Below the round chest trim of an egg-shaped robot, a narrow rim of skin has to close the gap between trim and waist band, without a joint on the middle line. With z from the floor and y from the middle plane, the skin's radius is 167 mm at z 180 and about 172 at z 202; the 2.2 mm thick band ends 0.2 below the curve through (y 0, z 180.5), (20, 184.5), (36, 194), (44, 199), and the same on the other side; the trim's lower edge runs through (0, 184), (19, 187.5), (36, 197.5) and laps the skin by 2.5. The side shells, 3 mm thick, end at z 202 above this part and at y ±48.5 beside it. It bears no load but handling, and 20 are needed a year.

The visible rim is only a few millimetres high in the middle. Left as a 3 mm skin it would be a fragile crescent, so most of the part lies out of sight.

- Behind the band it continues as a backing from 2.4 to 8 mm under the skin. That clears the 2.2 mm band by 0.2 and supports it.
- The backing reaches down to z 176.5, so the middle section is about 10 mm high and at least 5.6 thick.
- The upper opening follows the trim's edge, 2.5 mm inside it. The trim covers the cut and bonds to it.
- It is 96 mm wide, which leaves a 0.5 mm seam at each end, to be filled. Its flat top at z 202 bonds to the side shells.

The curves fit no sheet or bar process, and 20 a year pay for no mould. It is printed in PA12 powder, then filled and painted with its neighbours.

The part in FreeCAD (millimetres):

```python
"""Chin."""

import FreeCAD as App
import Part
from FreeCAD import Vector

WALL = 3
GAP = 0.2  # a side: round trim, and between printed pieces that slip together
FLANGE_W = 11
EGG_ROWS = [(116, 109), (132, 112), (143, 122), (153, 140), (167, 180), (175, 220), (177.5, 260), (175, 300), (167.5, 340),
            (155.5, 380), (138.5, 420), (117, 460), (96.5, 490), (78, 510), (54, 530), (46.5, 540), (44, 549)]
CHIN_Y = 48
CHIN_Z = 202
BAND_T, LIP_L = 2.2, 4
BAND_NOTCH = [(0, 180.5), (20, 184.5), (36, 194), (44, 199), (52, 201.8), (62, 206.5)]
BEZEL_OUTLINE = [(0, 184), (19, 187.5), (36, 197.5), (46.5, 213), (50, 231), (47, 247), (39.5, 262), (29, 280), (19.5, 300), (14.5, 322), (13.5, 350),
                 (16, 379), (22, 410), (27, 437), (29, 457), (26, 476), (15.5, 485.5), (0, 488)]
BEZEL_LAP = 2.5
DISC_Z = 233
FAR = 600  # beyond every shell


def spaced(curve, count, number):
    """(point, unit tangent) at the first so many of count equal steps along a curve."""
    steps = []
    for k in range(number):
        at, way = curve.getD1(curve.parameterAtDistance(curve.length() * k / count, curve.FirstParameter))
        steps.append((at, way.normalize()))
    return steps


def skin_curve():
    """A smooth cubic through the egg's rows, with unit tangents at both ends."""
    points = [Vector(x, 0, z) for x, z in EGG_ROWS]
    spans = [(q - p).Length for p, q in zip(points, points[1:])]
    slopes = [(q - p) * (1 / span) for p, q, span in zip(points, points[1:], spans)]
    ways = [Vector(1, 0, 0)] + slopes[1:] + [Vector(-0.2, 0, 1).normalize()]
    # settle the inner tangents until the curvature is continuous
    for _ in range(60):
        for i in range(1, len(points) - 1):
            a, b = spans[i - 1], spans[i]
            pull = (slopes[i - 1] * b + slopes[i] * a) * 3 - ways[i - 1] * b - ways[i + 1] * a
            ways[i] = pull * (1 / (2 * (a + b)))

    poles, knots = [points[0]], [0.0]
    for i, span in enumerate(spans):
        poles += [points[i] + ways[i] * (span / 3), points[i + 1] - ways[i + 1] * (span / 3)]
        knots.append(knots[-1] + span)
    poles.append(points[-1])
    curve = Part.BSplineCurve()
    curve.buildFromPolesMultsKnots(poles, [4] + [2] * (len(points) - 2) + [4], knots, False, 3)
    return curve


def skin_rows(depth):
    """Points along the egg's skin, that far under it."""
    curve = skin_curve()
    count = round(curve.length() / 6)
    return [Vector(at.x - depth * way.z, 0, at.z + depth * way.x) for at, way in spaced(curve, count, count + 1)]


def skin(depth=0):
    """The solid egg, that far under its skin."""
    rows = skin_rows(depth)
    first, last = rows[0], rows[-1]
    curve = Part.BSplineCurve()
    curve.interpolate(rows)
    closing = Part.makePolygon([last, Vector(0, 0, last.z), Vector(0, 0, first.z), first])
    face = Part.Face(Part.Wire([curve.toShape()] + closing.Edges))
    face.rotate(Vector(0, 0, 0), Vector(0, 0, 1), -100)  # the seam stays clear of the chin
    return face.revolve(Vector(0, 0, 0), Vector(0, 0, 1), 360)


def band_notch():
    edge = [Vector(0, y, z) for y, z in [(-y, z) for y, z in BAND_NOTCH[:0:-1]] + BAND_NOTCH]
    curve = Part.BSplineCurve()
    curve.interpolate(edge)
    closing = Part.makePolygon([edge[-1], Vector(0, edge[-1].y, DISC_Z), Vector(0, edge[0].y, DISC_Z), edge[0]])
    return Part.Face(Part.Wire([curve.toShape()] + closing.Edges)).extrude(Vector(FAR, 0, 0))


def chest_outline(half, grow=0):
    """Points on a closed curve seen from the front, from its left half, grown all round."""
    curve = Part.BSplineCurve()
    curve.interpolate(Points=[Vector(50, y, z) for y, z in half + [(-y, z) for y, z in half[-2:0:-1]]], PeriodicFlag=True)
    count = round(curve.length() / 5)
    return [Vector(50, at.y + grow * way.z, at.z - grow * way.y) for at, way in spaced(curve, count, count)]


def chest_zone(half, grow=0):
    outline = chest_outline(half, grow)
    top = len(outline) // 2  # the seam goes at the top
    curve = Part.BSplineCurve()
    curve.interpolate(Points=outline[top:] + outline[:top], PeriodicFlag=True)
    return Part.Face(Part.Wire([curve.toShape()])).extrude(Vector(150, 0, 0))


bottom = BAND_NOTCH[0][1] - LIP_L
zone = Part.makeBox(FAR, 2 * CHIN_Y, CHIN_Z - bottom, Vector(0, -CHIN_Y, bottom))

front = zone.common(skin()).cut(skin(WALL)).common(band_notch())
back = zone.common(skin(BAND_T + GAP)).cut(skin(FLANGE_W - 3))  # it backs the band
chin = front.fuse(back).removeSplitter()
chin = chin.cut(chest_zone(BEZEL_OUTLINE, -BEZEL_LAP)).removeSplitter()

result = chin
Part.show(result)
```
